- The yoke carries a wafer stage's hollow stem and moves it ±10 mm along two rods, driven by a lead screw.
- Datum: stem axis, x = y = 0; y points to the rear.
- On top: a Ø64 bellows collar with four M5 threads on Ø50, at 45°. The Ø32 stem passes down through it. A water union, 44 square, bears on the underside round the stem.
- Rods: at x = ±60, in ball bushings 26 in diameter and 36 long.
- Lead screw: at y = 60. Its bronze nut is 30 long, threaded M24x1.5, and hangs from a Ø30 flange that seats on the yoke's top. It needs grease, at a groove round it at half that length, and a lock against turning.
- A position switch looks up at the underside at (42, 40).
- Two Ø12 shanks pass at (85.6, 39.9) and (-85.6, -39.9). Behind, the room ends at y = 107.
- Loads: the atmosphere lifts stem and collar with 190 N; the drive gives up to 670 N against end stops on the rods.
- In air. 12 a year.

Stem, rods and screw must stay parallel, so one plate of 6061-T6 holds all three. The bushings' seats and the nut's thread are milled in one set-up.

The plate is 36 thick, the length of the bushings. That also covers the 30 mm nut. At a stop the drive bends it with 670 × 0.06 = 40 N m. Across the bores 75 mm of width is left, which gives 2.5 MPa.

It is 160 wide at the rods and tapers to 48 at y = 85, behind the nut. A full rectangle would touch the shank at (85.6, 39.9), whose inner side is at x = 79.6. The taper clears it by about 9 mm and still leaves metal over the switch.

The four collar screws come from below, with their heads sunk 18 mm, because the union closes on that face. From the rear, an M6 port leads grease to the nut, and an M5 set screw 10 mm below it stops the nut from unscrewing.

The part in CadQuery (millimetres):

```python
"""Stage yoke."""

import cadquery as cq

CLEAR = {3: 3.4, 4: 4.5, 5: 5.5, 6: 6.6, 8: 9}
CAP_HEAD = {3: 5.5, 4: 7, 5: 8.5, 6: 10, 8: 13}
LEAD_IN, GRIP_FIT = 0.5, 0.02  # the chamfer of a seat, and how much a seat is under what is pressed into it
GREASE_PORT = 6
GREASE_D = 3
STEM_D = 32
YOKE_T = 36
COLLAR_SINK = 18
COLLAR_SCREWS = cq.Workplane("XY").polarArray(50 / 2, 45, 360, 4)
STAGE_RODS = [(-60, 0), (60, 0)]
STAGE_SCREW = (0, 60)
STAGE_BUSHING_D = 26
LEAD_NUT_D = 24
LEAD_NUT_L = 30
NUT_REACH = 25
NUT_LOCK = 10

back = STAGE_SCREW[1] + NUT_REACH
YOKE_GREASE = (0, YOKE_T - LEAD_NUT_L / 2)
YOKE_LOCK = (0, YOKE_GREASE[1] - NUT_LOCK)

piece = (
    cq.Workplane("XY")
    .polyline([(-80, -34), (80, -34), (80, 24), (24, back), (-24, back), (-80, 24)])
    .close()
    .extrude(YOKE_T)
    .edges("|Z")
    .fillet(8)
)
piece = piece.cut(cq.Workplane("XY").circle((STEM_D + 0.5) / 2).extrude(YOKE_T))

# Bores that fit, each with a lead-in.
seat_d = STAGE_BUSHING_D - GRIP_FIT
piece = piece.cut(cq.Workplane("XY").pushPoints(STAGE_RODS).circle(seat_d / 2).extrude(YOKE_T))
piece = (
    piece.faces("<Z")
    .edges(cq.selectors.RadiusNthSelector(1))  # between the outline's corners and the stem's bore
    .chamfer(LEAD_IN)
)

piece = piece.cut(cq.Workplane("XY").center(*STAGE_SCREW).circle(LEAD_NUT_D / 2).extrude(YOKE_T))

piece = piece.cut(COLLAR_SCREWS.circle(CLEAR[5] / 2).extrude(YOKE_T))
piece = piece.cut(COLLAR_SCREWS.circle((CAP_HEAD[5] + 1) / 2).extrude(COLLAR_SINK))

# A port for a nipple, the drilling from it to the groove round a lead screw's nut, and the thread of the nut's set screw.
rear = cq.Workplane("XZ", origin=(0, back, 0))
piece = piece.cut(rear.pushPoints([YOKE_GREASE]).circle(GREASE_PORT / 2).extrude(9))
piece = piece.cut(rear.pushPoints([YOKE_GREASE]).circle(GREASE_D / 2).extrude(15))
piece = piece.cut(rear.pushPoints([YOKE_LOCK]).circle(5 / 2).extrude(15))

result = piece
```
